Each slanted roller of a mecanum wheel needs a hard centre that spins freely on a fixed steel pin 2 mm across, between two lug faces 26.0 mm apart. It carries a soft tread 22 mm long, centred between the lugs, 10 mm across in the middle and 8.1 mm at its ends, which must neither creep along the core nor rub on the lugs. One roller at a time takes the wheel's whole 1.5 N, on dry indoor floors and without upkeep; a million cores are needed a year.

Running dry on steel with no upkeep points to acetal, and a million a year to a moulding that needs no further work. The core is 25.6 mm long and has 0.2 mm of play at each lug.

Its middle is 4.6 mm across. At each end a cap, 7 mm across and 1.8 mm thick, stops the tread from creeping sideways and keeps it off the lugs. The same caps close the mould when the tread is moulded on. They stay about 0.5 mm below the tread's ends in radius, so only the soft part meets the floor. Their outer edges are bevelled.

Two mould pins meet half way in the bore. It is 2.2 mm there and widens to about 2.5 mm at the ends, which gives both draft and running play on the 2 mm pin. The wall round it is 1.2 mm thick half way and 1.1 mm beside the caps.

CAD program (FreeCAD, mm):

```python
"""Roller core."""

import math
import FreeCAD as App
import Part
from FreeCAD import Vector

PLAY = 0.1  # all round the pin, half way along the bore
DRAFT = 0.6
STEEL_PIN = 2
ROLLER_L = 22
CORE_D, CORE_CAP_D, CORE_CAP = 4.6, 7, 1.8


def lean(depth):
    """What the draft takes over that depth."""
    return depth * math.tan(math.radians(DRAFT))


def turned(*corners):
    """Revolves corners (radius, height) about Z."""
    points = [Vector(r, 0, z) for r, z in corners]
    profile = Part.Face(Part.makePolygon(points + points[:1]))
    return profile.revolve(Vector(0, 0, 0), Vector(0, 0, 1), 360)


bore, end = STEEL_PIN / 2 + PLAY, ROLLER_L / 2 + CORE_CAP
core = turned((CORE_D / 2, -ROLLER_L / 2), (CORE_CAP_D / 2, -ROLLER_L / 2), (CORE_CAP_D / 2 - 0.1, 0.7 - end), (CORE_CAP_D / 2 - 0.7, -end),
              (bore + lean(end), -end), (bore, 0),
              (bore + lean(end), end), (CORE_CAP_D / 2 - 0.7, end), (CORE_CAP_D / 2 - 0.1, end - 0.7), (CORE_CAP_D / 2, ROLLER_L / 2), (CORE_D / 2, ROLLER_L / 2))

result = core
Part.show(result)
```
